On top of a robot vehicle's mast, a rocking plate turns on a lengthwise 8 mm shaft. Design the housing for that shaft's two 608 bearings (8 × 22 × 7 mm, inner ring 12.5 mm outside).

Datum: where the mast's axis crosses the shaft's axis. The plate's front face must lie 34.5 mm behind it, and a 1.5 mm collar on the shaft separates the plate from the rear bearing. An 11 mm sleeve on the shaft, 52.1 mm long, keeps the inner rings apart. A nut at the front clamps sleeve and rings, and it must not load the balls.

The mast's head is hollowed to a 15 mm radius about the shaft's axis. An M6 screw comes up through it and ends 7 mm below that axis.

Two rods pull or push on the plate with 190 N together, 13.8 mm behind the rear bearing's rear face. The plate rocks 18° each way. Dusty; 100 a year.

A housing for two bearings in line is turning work, here in 6061-T6. The outside is 30 mm, to lie in the mast's hollow.

The plate's face at 34.5 mm less the 1.5 mm collar puts the rear end 33 mm behind the mast. I make the front the same, so the barrel is 66 mm long and balanced on its screw. The bearings then stand 59 mm apart, and the rear one carries 190 × (13.8 + 62.6) / 59.1 = 246 N, little for a 608.

Each end has a seat 21.988 mm in diameter and 7 mm deep, a light press for the outer ring. Behind it an 18 mm relief, 1 mm deep, keeps the shoulder off the inner ring. The 13 mm through bore clears the sleeve by 1 mm all round. The shoulders stand 66 − 2 × 7 = 52 mm apart, 0.1 mm less than the sleeve is long, so the nut's force stays in the sleeve and the inner rings. The tolerances of barrel and sleeve must never let the shoulders stand further apart than the sleeve is long.

The M6 thread enters from one side at mid-length through 8.5 mm of wall, and the screw ends 0.5 mm short of the bore.

The model, in build123d:

```python
"""Mast barrel. z runs forward from its rear face, which lies 33 mm behind the datum; +x points down, to where the M6 screw comes from."""

from build123d import *

BREAK = 0.4  # edge break on turned pieces
BARREL_D = 30
BARREL_L = 66
BEARING_D = 22
BEARING_W = 7
BARREL_BORE, BARREL_RELIEF = 13, (18, 1)
BARREL_SEAT_D = BEARING_D - 0.012
UP = (Align.CENTER, Align.CENTER, Align.MIN)

with BuildPart() as barrel:
    Cylinder(BARREL_D / 2, BARREL_L, align=UP)
    with Locations(Plane.XY.offset(BARREL_L), Plane(origin=(0, 0, 0), z_dir=(0, 0, -1))):
        CounterBoreHole(BARREL_RELIEF[0] / 2, BARREL_SEAT_D / 2, BEARING_W, BEARING_W + BARREL_RELIEF[1])
    chamfer([e for k in (0, -1) for e in barrel.edges().group_by(Axis.Z)[k]], BREAK)
    Hole(BARREL_BORE / 2)
    with Locations((0, 0, BARREL_L / 2)):
        Cylinder(3, BARREL_D, rotation=(0, 90, 0), align=UP, mode=Mode.SUBTRACT)  # M6

result = barrel.part
```
